- Front plate of a camera housing: it carries a camera module behind it and a clear window in front.
- Datum: in the plane of the housing's flat front face, on its middle line and 9 mm below its lower edge; x sideways, y up, z forward, in mm.
- The face reaches from y = 9 to y = 45. It has M3 threads at (±58.5, 16.5) and an opening for the camera from x = -50 to 50, open upward from y = 19.
- Camera: two lens barrels, 14 across, at (±30, 34), and a depth sensor of 22 × 10 at (0, 52). All reach from the camera's front, at z = -5, to z = 1.5. Its fixing lug has 2.6 mm holes at (±22, 64.5), with its front face at z = -5; screws come from behind.
- Window: 2 thick, six-sided, 108 wide at the bottom, from y = 21.8 to 59.2. It must not touch the lenses.
- A cover leaves room to x = ±70 and y = 73, but its shoulders cut off the upper corners from (±70, 52) to (±48, 73). Its lower edge stands 2 to 4 mm off the housing's sides.
- The camera weighs 70 g. Outdoors, with sun and grass clippings.
- Quantity: 30,000 a year.

One piece sets the distance between lenses and window, so it carries both. A 2.5 mm plate lies on the housing's face. The window rests on its front, at z = 2.5, and so clears the lens ends by 1 mm. A raised frame, 3.5 mm high, surrounds the window and stands 1.5 mm proud of it, which guards the surface from scratches. The frame leaves a gap of 1.2 mm round the window for adhesive.

Behind the window are two openings: 80 × 18 mm for both lenses and 26 × 13 mm for the depth sensor. Two 5 mm pillars reach back to z = -5 and take 2.2 mm thread-forming screws from the camera's lug. The heads of the M3 screws at the lower corners lie open on the plate, beside the frame; the program's 6.4 mm cuts only keep that room free.

ASA, injection moulded and parted at the back face, gives a black frame that stands the sun. The frame's outside leans 8°.

The plate alone wouldn't keep clippings out: above the housing's face, a slot stays open between plate and cover, 3 mm wide at the sides, 4 mm at the top and 6 mm at the shoulders, and it leads to the lenses and the window's back. A wider plate could close it, but clippings can also get in under the cover's lower edge, so the seal lies at the lenses. Before the camera is fitted, a 3 mm sheet of closed-cell foam is glued to the plate's back, from x = -46 to 46 and from y = 21 to 64.5. Two half-round notches in its top edge, 5 mm across, seat against the pillars and so place it. Its holes, 12 mm for the barrels and 20 × 8 mm for the depth sensor, are 2 mm smaller than what passes through them, and so close round it even if they lie 0.5 mm off.

CAD program (build123d, mm):

```python
"""Bezel."""

import math
from build123d import *

DRAFT = 1.0
FINE = 0.6
PILOT = {2.2: 1.8, 2.9: 2.4, 3.5: 2.9, 4.2: 3.5}  # mouths of the cored holes for thread-forming screws
CLEAR = {2.2: 2.6, 2.9: 3.3, 3.5: 4.0, 4.2: 4.8, 3: 3.4, 4: 4.5, 5: 5.5}
BOSS = {2.2: 5.0, 2.9: 6.2, 3.5: 7.4, 4.2: 8.6}


def tan(degrees):
    return math.tan(math.radians(degrees))


def both(points):
    """The points and their mirror images in x."""
    return [(side * p[0], *p[1:]) for p in points for side in ((1, -1) if p[0] else (1,))]


def mirrored(half):
    """A whole outline from its right half."""
    return [*half, *[(-p[0], *p[1:]) for p in reversed(half) if p[0]]]


def rect(x0, x1, y0, y1, r=0):
    return [(x0, y0, r), (x1, y0, r), (x1, y1, r), (x0, y1, r)]


def oblong(x, y, wide, long, r=0):
    return rect(x - wide / 2, x + wide / 2, y - long / 2, y + long / 2, r)


def grown(corners, grow):
    """Corners (x, y, radius) in counterclockwise order, their sides moved outward by grow."""
    corners = [(*c, 0)[:3] for c in corners]
    if sum(a[0] * b[1] - a[1] * b[0] for a, b in zip(corners, corners[1:] + corners[:1])) < 0:
        corners.reverse()
    out = []
    for before, (x, y, r), after in zip(corners[-1:] + corners[:-1], corners, corners[1:] + corners[:1]):
        u, v = Vector(x - before[0], y - before[1]).normalized(), Vector(after[0] - x, after[1] - y).normalized()
        step = Vector(u.Y + v.Y, -u.X - v.X) * (grow / (1 + u.dot(v)))
        out.append((x + step.X, y + step.Y, max(r + math.copysign(1, u.cross(v).Z) * grow, 0.4) if r else 0))
    return out


def outline(corners, grow=0):
    """The sketch of a polygon whose corners (x, y, radius) are rounded."""
    corners, ends = grown(corners, grow), []
    for before, (x, y, r), after in zip(corners[-1:] + corners[:-1], corners, corners[1:] + corners[:1]):
        at = Vector(x, y)
        u, v = (Vector(*before[:2]) - at).normalized(), (Vector(*after[:2]) - at).normalized()
        half = math.acos(u.dot(v)) / 2
        ends.append((at + u * (r / math.tan(half)), at + (u + v).normalized() * (r / math.sin(half) - r), at + v * (r / math.tan(half)), r))
    edges = []
    for (a, middle, b, r), following in zip(ends, ends[1:] + ends[:1]):
        edges += [Edge.make_three_point_arc(a, middle, b), Edge.make_line(b, following[0])] if r else [Edge.make_line(b, following[0])]
    return Face(Wire(edges))


def prism(corners, z0, z1, draft=DRAFT, grow=0, plane=Plane.XY):
    """An outline raised from z0, where its sizes hold, to z1. It narrows by the draft, or widens if that is negative."""
    high = abs(z1 - z0)
    if draft < 0:
        return prism(corners, z1, z0, -draft, grow + high * tan(-draft), plane)
    sketch = outline(corners, grow)
    solid = Solid.extrude_taper(sketch, (0, 0, high), draft) if draft else Solid.extrude(sketch, (0, 0, high))
    return plane.offset(z0) * (solid if z1 > z0 else solid.mirror(Plane.XY))


def peg(x, y, d, z0, z1, draft=0, plane=Plane.XY):
    """A round of diameter d at z0 that narrows by the draft toward z1."""
    high = abs(z1 - z0)
    base = Plane((x, y, z0), x_dir=(1, 0, 0), z_dir=(0, 0, z1 - z0))
    return plane * (Solid.make_cone(d / 2, d / 2 - high * tan(draft), high, base) if draft else Solid.make_cylinder(d / 2, high, base))


def pad(corners, z0, z1, draft=DRAFT, grow=0, plane=Plane.XY):
    add(prism(corners, z0, z1, draft, grow, plane))


def pocket(corners, z0, z1, draft=DRAFT, grow=0, plane=Plane.XY):
    add(prism(corners, z0, z1, draft, grow, plane), mode=Mode.SUBTRACT)


def bosses(points, d, tip, root, draft=FINE, plane=Plane.XY):
    """Bosses of diameter d at their tips, which widen toward their roots."""
    add([peg(x, y, d, tip, root, -draft, plane) for x, y in points])


def holes(points, d, mouth, floor, draft=0, plane=Plane.XY):
    add([peg(x, y, d, mouth, floor, draft, plane) for x, y in points], mode=Mode.SUBTRACT)


def pilots(points, screw, mouth, floor, plane=Plane.XY):
    holes(points, PILOT[screw], mouth, floor, FINE, plane)


BEZEL = [(64, 11, 3), (67, 46, 8), (43, 69, 6)]
WINDOW = [(56, 20, 9), (54, 42, 14), (38, 61, 8)]
BEZEL_SCREWS, CAMERA_SCREWS, CAMERA_AT = [(58.5, 16.5)], [(22, 64.5)], 40

with BuildPart() as bezel:
    pad(mirrored(BEZEL), 0, 2.5)
    pad(mirrored(WINDOW), 2.5, 6, 8, 2.5)
    bosses(both(CAMERA_SCREWS), BOSS[2.2], -5, 0.5)
    pocket(mirrored(WINDOW), 2.5, 7, -2, -0.6)
    # a foam sheet on the plate's back closes both openings round the lenses and the depth sensor
    pocket(oblong(0, CAMERA_AT - 6, 80, 18, 7), -1, 3, 0)
    pocket(oblong(0, CAMERA_AT + 12, 26, 13, 3), -1, 3, 0)
    holes(both(BEZEL_SCREWS), CLEAR[3], -1, 3)
    holes(both(BEZEL_SCREWS), 6.4, 2.5, 7, -2)
    pilots(both(CAMERA_SCREWS), 2.2, -5, 1.3)

result = bezel.part
```
